Needed: the chest panel of a reception robot, 2,000 a year. Visitors stand right in front of it, so no screw may show.

Datum: floor under the robot's centre; the front is −y, z is up.
- Skin: 85 in front of the centre at z = 420, 101 at z = 590, 104 at z = 690; 204 wide at z = 590. It runs from z = 374 up to a tray rim that climbs from z = 667 in front to about 700 at the sides.
- Steel flanges at y = −48 have M4 nuts at x = ±53, z = 386 and 622. Other trim covers the lower pair; a stick-on band, 1.5 thick, will cover z = 588 to 665 in the middle, and up to about 676 at its sides.
- A depth camera looks out through a window 22 × 70 × 1.5 at z = 423.
- A light guide 6 × 22 sits at z = 555, with its board on two screws at x = ±13, y = −87.
- A rear cover meets it at y = 0. Side hatches, 66.8 × 89.4, straddle that seam at z = 612, in a window of 68 × 90.

The screws have to reach steel some 20 to 50 mm behind the skin and still vanish. Each therefore sits at the bottom of a well 9 mm wide, whose 2.5 mm floor lies on the flange. The upper two open into a recess 1.2 mm deep, which the band fills; a bevel leads the skin down into it.

Wells, bosses and a curved skin in one piece mean injection moulding, in PC-ABS for toughness, with a polished mould for the visible face. The wall is 3 mm, and the wells have 0.75 degrees of draft. A slide at each side forms the half window for a hatch, with its ledge.

The camera's window drops into a pocket 0.8 mm larger than itself, and rests on a ledge round a 17 × 65 mm opening. Two bosses take the light board's thread-forming screws. Along the rear edges a tongue 1.4 mm thick reaches 2.3 mm past the panel's edge, into the rear cover, which lines the two up and closes the gap to view.

CAD program (build123d, mm):

```python
"""Front panel."""

import math
from bisect import bisect
from functools import cache
from itertools import accumulate
from build123d import *

FRONT, REAR = -1, 1
SIDES = (1, -1)
WALL = 3  # large shells
DRAFT = 0.75  # on the edges of openings, wells and trims
SIDE_SEAM = 0.6  # between front and rear shells, and beside the hatches: it takes up the scatter of the column frame's depth
LAP_INSET, LAP_PLAY = 1.6, 0.2  # along a seam, the front shell's tongue lies in a rebate of the rear shell
COLUMN_Z = 374
COLUMN_ROWS = ((360, 84, 72, 76, 2.9), (420, 91, 85, 87, 2.9), (500, 97, 95, 95, 2.9), (590, 102, 101, 100, 2.9), (690, 104, 104, 102, 2.9), (850, 104, 104, 102, 2.9))
BAND_EDGE = ((0, 588), (45, 589), (70, 595), (83, 612), (88, 640), (90, 690))
BAND_TOP = ((0, 665), (40, 666), (65, 669), (82, 673), (93, 678), (100, 700))
BAND_RECESS, BAND_GAP, BAND_BEVEL = 1.2, 0.8, (7, 3.5)  # the bevel's width under the band and beside it
LIGHT_Z = 555
LIGHT_SIZE = (6, 22)
DEPTH_Z = 423
DEPTH_SIZE = (22, 70)
WINDOW = 1.5
HATCH_X, HATCH_Z, HATCH_SIZE, HATCH_R, HATCH_SLOPE, HATCH_LEAN = 99, 612, (68, 90), 14, 0.12, 1.7
RIM = ((-110, 667), (-50, 685), (10, 705), (34, 716), (46, 740), (50, 860))  # (y, z) of the black shells' top edge
FRAME_FRONT = -48
FRONT_SCREW_X = 53
PANEL_SCREW_ZS = (386, 622)


def both(*points):
    """Points and their mirror images across the centre line."""
    return [(s * p[0], *p[1:]) for p in points for s in SIDES]


LIGHT_SCREW_X, LIGHT_BOARD_Y = 13, -87


def tan(degrees):
    return math.tan(math.radians(degrees))


def even(rows, count):
    """Rows at even steps, on curves that pass through the given ones and never overshoot them."""
    steps = [math.hypot(b[0] - a[0], max(abs(v - u) for u, v in zip(a[1:], b[1:]))) for a, b in zip(rows, rows[1:])]
    rates = [[(v - u) / h for u, v in zip(a, b)] for a, b, h in zip(rows, rows[1:], steps)]
    slopes = [rates[0], *([2 * p * q / (p + q) if p * q > 0 else 0 for p, q in zip(a, b)] for a, b in zip(rates, rates[1:])), rates[-1]]
    out = []
    for i in range(count):
        s, k = i * sum(steps) / (count - 1), 0
        while k < len(steps) - 1 and s > steps[k]:
            s, k = s - steps[k], k + 1
        t, h = s / steps[k], steps[k]
        out.append([(1 + 2 * t) * (1 - t) ** 2 * a + t * (1 - t) ** 2 * h * p + t * t * (3 - 2 * t) * b + t * t * (t - 1) * h * q
                    for a, b, p, q in zip(rows[k], rows[k + 1], slopes[k], slopes[k + 1])])
    return out


def arch(z, half, y0, y1, n, lean, spans=12):
    """Half a superellipse at height z, from (half, y0) over (0, y1) to (-half, y0). Its sides lean in by lean, the draft."""
    deep, turns = y1 - y0, [k * math.pi / 400 for k in range(401)]
    rise = [abs(math.sin(t)) ** (2 / n) if 0 < k < 400 else 0 for k, t in enumerate(turns)]
    fine = [Vector((half - lean * abs(deep) * r) * math.copysign(abs(math.cos(t)) ** (2 / n), math.cos(t)), y0 + deep * r, z) for t, r in zip(turns, rise)]
    run = [0, *accumulate((b - a).length for a, b in zip(fine, fine[1:]))]
    spots = [(bisect(run, s := run[-1] * k / spans) - 1, s) for k in range(1, spans)]
    points = [fine[0], *(fine[i] + (fine[i + 1] - fine[i]) * ((s - run[i]) / (run[i + 1] - run[i])) for i, s in spots), fine[-1]]
    ways = [Vector(-lean * abs(deep), way * deep).normalized() * (run[-1] / spans) for way in (1, -1)]
    return Edge.make_spline(points, ways, parameters=list(range(spans + 1)), scale=False)


def closed(edge, y=None):
    """An arch shut by its chord, or by a chord that lies further back at y."""
    a, b = edge @ 1, edge @ 0
    corners = [a, b] if y is None else [a, Vector(a.X, y, a.Z), Vector(b.X, y, b.Z), b]
    return Wire([edge, *(Edge.make_line(p, q) for p, q in zip(corners, corners[1:]))])


@cache
def half_body(rows, side, inset, count):
    """The front or rear half of a lofted skin, set in by inset. It reaches a little past the seam at y = 0; a room reaches further, also at its ends."""
    laid, wires = even([(r[0], r[1], r[2 if side == FRONT else 3], r[4]) for r in rows], count), []
    for k, (z, half, deep, n) in enumerate(laid):
        a, b = laid[max(k - 1, 0)], laid[min(k + 1, count - 1)]
        steep = [math.hypot(1, (b[i] - a[i]) / (b[0] - a[0])) for i in (1, 2)]
        past = inset / 4 * ((k == count - 1) - (k == 0))
        wires.append(closed(arch(z + past, half - inset * steep[0], -side * (2 + inset / 4), side * (deep - inset * steep[1]), n, tan(1) * steep[0])))
    return Solid.make_loft(wires)


def column(side, inset=0.0):
    return half_body(COLUMN_ROWS, side, inset, 12)


def column_y(side, x, z, inset=0.0):
    """Where the column's skin lies in y."""
    hits = column(side, inset).find_intersection_points(Axis((x, 0, z), (0, side, 0)))
    return side * max(side * p.Y for p, _ in hits)


def block(x, y, z):
    """A box between pairs of limits."""
    (x0, x1), (y0, y1), (z0, z1) = sorted(x), sorted(y), sorted(z)
    return Solid.make_box(x1 - x0, y1 - y0, z1 - z0, Plane((x0, y0, z0)))


def beyond(plane):
    """All that lies on the outer side of a plane."""
    return block((-100, 100), (-100, 100), (0, 100)).moved(plane.location)


def rod(start, way, length, d, draft=0.0):
    """A cylinder from start along way; with draft it widens as it goes."""
    plane = Plane(start, z_dir=way)
    return Solid.make_cone(d / 2, d / 2 + length * tan(draft), length, plane) if draft else Solid.make_cylinder(d / 2, length, plane)


def grown(points, by):
    """The points of an outline, each moved square to it: to the right of its run for a positive distance."""
    line, out = Edge.make_spline([Vector(p) for p in points]), []
    for p in points:
        way = line.tangent_at(line.param_at_point(Vector(p)))
        out.append((p[0] + way.Y * by, p[1] - way.X * by))
    return out


def mirrored(half):
    return [(-x, z) for x, z in half[:0:-1]] + list(half)


def outline_body(half, side, by=0.0, draft=DRAFT, span=(-10, 190)):
    """A prism along y with a mirrored outline, shut by its chord; it widens toward that side."""
    wires = []
    for y in span:
        edge = Edge.make_spline([Vector(x, side * y, z) for x, z in grown(mirrored(half), by + (y - 80) * tan(draft))])
        wires.append(closed(edge))
    return Solid.make_loft(wires, ruled=True)


@cache
def above_rim(lift=0.0):
    """All that lies above and ahead of the tray's rim."""
    with BuildPart() as air:
        with BuildSketch(Plane.YZ):
            with BuildLine():
                edge = Spline(*grown(RIM, -lift))
                Polyline(edge @ 1, ((edge @ 0).X, (edge @ 1).Y), edge @ 0)
            make_face()
        extrude(amount=130, both=True)
    return air.part.solid()


def below(z, side):
    """All under a shell's lower edge, which rises from the seam by the draft."""
    return block((-250, 250), (-250, 250), (-60, 0)).moved(Location((0, 0, z), (side * DRAFT, 0, 0)))


def past_seam(side):
    return block((-250, 250), (side * SIDE_SEAM / 2, -side * 60), (100, 900))


def lap(body, side):
    """The room of a front shell's tongue, or of the rear shell's rebate for it; body is the function that makes the skin, here column."""
    room = Solid.extrude(body(FRONT, LAP_INSET - LAP_PLAY * (side == REAR)).faces().sort_by(Axis.Y)[-1], (0, -5, 0))
    return room.moved(Pos(0, SIDE_SEAM / 2 * (side == REAR)))


def beside_tongue(body, low):
    """All past a front shell's seam but its tongue, which ends 1 over the lower edge."""
    return past_seam(FRONT) - (lap(body, FRONT) - below(low + 1, FRONT))


def boss(foot, way, length, screw):
    """A drafted screw boss that stands on foot and runs along way into its wall."""
    return rod(foot, way, length, screw * 1.9, 0.6)


def pilot(foot, way, depth, screw):
    """The cored hole of a boss, for a thread-forming screw."""
    mouth = Vector(foot) - Vector(way)
    return Solid.make_cone(screw * 0.41, screw * 0.41 - (depth + 1) * tan(0.5), depth + 1, Plane(mouth, z_dir=way))


def cup(foot, way, length, d, wall=2.2):
    """The outside of a well of that diameter."""
    return rod(foot, way, length, d + 2 * wall, DRAFT)


def well(foot, way, length, d, hole, floor=2.5):
    """The inside of a well, and the hole through its floor."""
    foot, way = Vector(foot), Vector(way)
    return [rod(foot + way * floor, way, length, d, DRAFT), rod(foot - way, way, floor + 2, hole)]


def slot_body(centre, size, y0, y1):
    """An upright slot with round ends, along y."""
    with BuildPart() as tool:
        with BuildSketch(Plane.XZ.offset(-y0)):
            with Locations(centre):
                SlotOverall(size[1], size[0], rotation=90)
        extrude(amount=y0 - y1)
    return tool.part.solid()


@cache
def depth_seat():
    """The plane that the depth window lies on."""
    low, high = (Vector(0, column_y(FRONT, 0, z), z) for z in (DEPTH_Z - DEPTH_SIZE[1] / 2, DEPTH_Z + DEPTH_SIZE[1] / 2))
    return Plane((low + high) / 2, x_dir=(1, 0, 0), z_dir=Vector(1, 0, 0).cross(high - low)).offset(0.3 - WINDOW)


HATCH_SEAT = Plane((HATCH_X, 0, HATCH_Z), x_dir=(0, 1, 0), z_dir=(1, 0, -tan(HATCH_LEAN)))


def hatch_body(by=0.0, narrower=0.0, span=(-8, 60), draft=DRAFT):
    """A prism along x with the left hatch's slanted outline; it widens outward by the draft."""
    wires = []
    for x in span:
        more = by + x * tan(draft)
        wide, high = HATCH_SIZE[0] / 2 + more - narrower, HATCH_SIZE[1] / 2 + more
        with BuildSketch(Plane.YZ.offset(HATCH_X + x)) as ring:
            Polygon(*((a * wide, HATCH_Z + b * high + a * wide * HATCH_SLOPE) for a, b in ((-1, -1), (1, -1), (1, 1), (-1, 1))), align=None)
            fillet(vertices(), HATCH_R + more)
        wires.append(ring.sketch.face().outer_wire())
    return Solid.make_loft(wires, ruled=True)


@cache
def hatch_openings():
    """The left and the right window for a hatch, each with a ledge at its front and rear edge."""
    left = ((hatch_body() & beyond(HATCH_SEAT)) + hatch_body(-0.1, 4, (-8, 3))).solid()
    return left, left.mirror(Plane.YZ)


def band_body(by=0.0):
    return outline_body(BAND_EDGE, FRONT, by, span=(45, 120))


def over_band(by=0.0):
    return outline_body(BAND_TOP, FRONT, by, -DRAFT, (30, 130))


def band_bevel():
    """The slope from the front panel's skin down into the band's recess."""
    line, wires, out = Edge.make_spline([Vector(p) for p in mirrored(BAND_EDGE)]), [], Vector(0, -12)
    for k in range(1, 32):
        at, way = line @ (k / 32), line % (k / 32)
        wide = BAND_BEVEL[1] + (BAND_BEVEL[0] - BAND_BEVEL[1]) * way.X ** 2
        spots = [at + Vector(way.Y, -way.X) * by for by in (0, wide)]
        low, high = (Vector(p.X, column_y(FRONT, p.X, p.Y, inset), p.Y) for p, inset in zip(spots, (BAND_RECESS - 0.2, 0)))
        high += (high - low) * 0.4
        wires.append(Wire.make_polygon([low, high, high + out, low + out]))
    return Solid.make_loft(wires)


AHEAD = (0, -1, 0)
CLEAR = {3: 3.4, 4: 4.5, 5: 5.5, 6: 6.6}


def front_wells(zs):
    return [(x, FRAME_FRONT, z) for x, z in both(*((FRONT_SCREW_X, z) for z in zs))]


def light_bosses():
    return [(x, LIGHT_BOARD_Y, z) for x, z in both((LIGHT_SCREW_X, LIGHT_Z))]


feet = front_wells(PANEL_SCREW_ZS)
with BuildPart() as room:
    add(column(FRONT, WALL))
    add([cup(p, AHEAD, 70, 9) for p in feet] + [boss(p, AHEAD, 20, 2.9) for p in light_bosses()], mode=Mode.SUBTRACT)
with BuildPart() as panel:
    add(column(FRONT))
    add(band_body(BAND_GAP) - over_band() - column(FRONT, BAND_RECESS), mode=Mode.SUBTRACT)
    add(band_bevel() - over_band(0.3), mode=Mode.SUBTRACT)
    add(room.part, mode=Mode.SUBTRACT)
    for tool in (beside_tongue(column, COLUMN_Z), below(COLUMN_Z, FRONT), above_rim(), *hatch_openings()):
        add(tool, mode=Mode.SUBTRACT)
    add([tool for p in feet for tool in well(p, AHEAD, 70, 9, CLEAR[4])] + [pilot(p, AHEAD, 9, 2.9) for p in light_bosses()], mode=Mode.SUBTRACT)
    add(slot_body((0, LIGHT_Z), [v + 0.2 for v in LIGHT_SIZE], -90, -110), mode=Mode.SUBTRACT)
    add(slot_body((0, DEPTH_Z), [v - 5 for v in DEPTH_SIZE], -65, -110), mode=Mode.SUBTRACT)
    add(slot_body((0, DEPTH_Z), [v + 0.8 for v in DEPTH_SIZE], -65, -110) & beyond(depth_seat()), mode=Mode.SUBTRACT)

result = panel.part
```
